- Closes the upper end of a hollow post and gives the tray's support something to bolt to.
- Datum: centre of the post's section.
- Post: aluminium tube, 50 × 180 mm outside, 2 mm wall, 5 mm outer corner radius.
- Above: a 4 mm cap plate, held by four M6 × 12 screws at ±11 mm across and ±58 mm along.
- A cable bundle rises through the post 32 mm from centre along the section. Its grommet hangs 2 mm below the cap plate and is 27 mm across there.
- Loads: 285 N down, and a 250 N sideways push 121 mm above this joint.
- 400 a year.

The sideways push decides the thickness. It puts 250 × 0.121 = 30 N m on the joint, and with screw rows 22 mm apart each of two screws holds just under 700 N. An 8 mm plate gives M6 a full 8 mm of thread, exactly what a 12 mm screw leaves after the cap. The tube's 2 mm wall could not be tapped for that.

The outline repeats the tube's, 50 × 180 mm with 5 mm corners, so the weld can be ground flush. The material is 6061-T6, which welds to an aluminium post.

The cable hole is 34 mm. It clears the grommet's 27 mm rim and still leaves 8 mm of plate at each side. The plate is laser-cut, and its threads are made in a drill jig before welding.

CAD program (FreeCAD, mm):

```python
"""Post top."""

import FreeCAD as App
import Part
from FreeCAD import Vector

SIDES = (-1, 1)
POST_W = 50
POST_L = 180
POST_R = 5
END_T = 8
CAP_SCREW = (11, 58)
POST_CABLE = (0, -32)
POST_CABLE_D = 34


def four(x, y):
    return [(i * x, j * y) for i in SIDES for j in SIDES]


def holes_post_top():
    return [Part.makeCylinder(6 / 2, END_T, Vector(x, y, 0)) for x, y in four(*CAP_SCREW)]


top = Part.makeBox(POST_W, POST_L, END_T, Vector(-POST_W / 2, -POST_L / 2, 0))
top = top.makeFillet(POST_R, [e for e in top.Edges if e.BoundBox.ZLength > END_T / 2])
cable = Part.makeCylinder(POST_CABLE_D / 2, END_T, Vector(*POST_CABLE, 0))
top = top.cut([cable, *holes_post_top()])

result = top
Part.show(result)
```
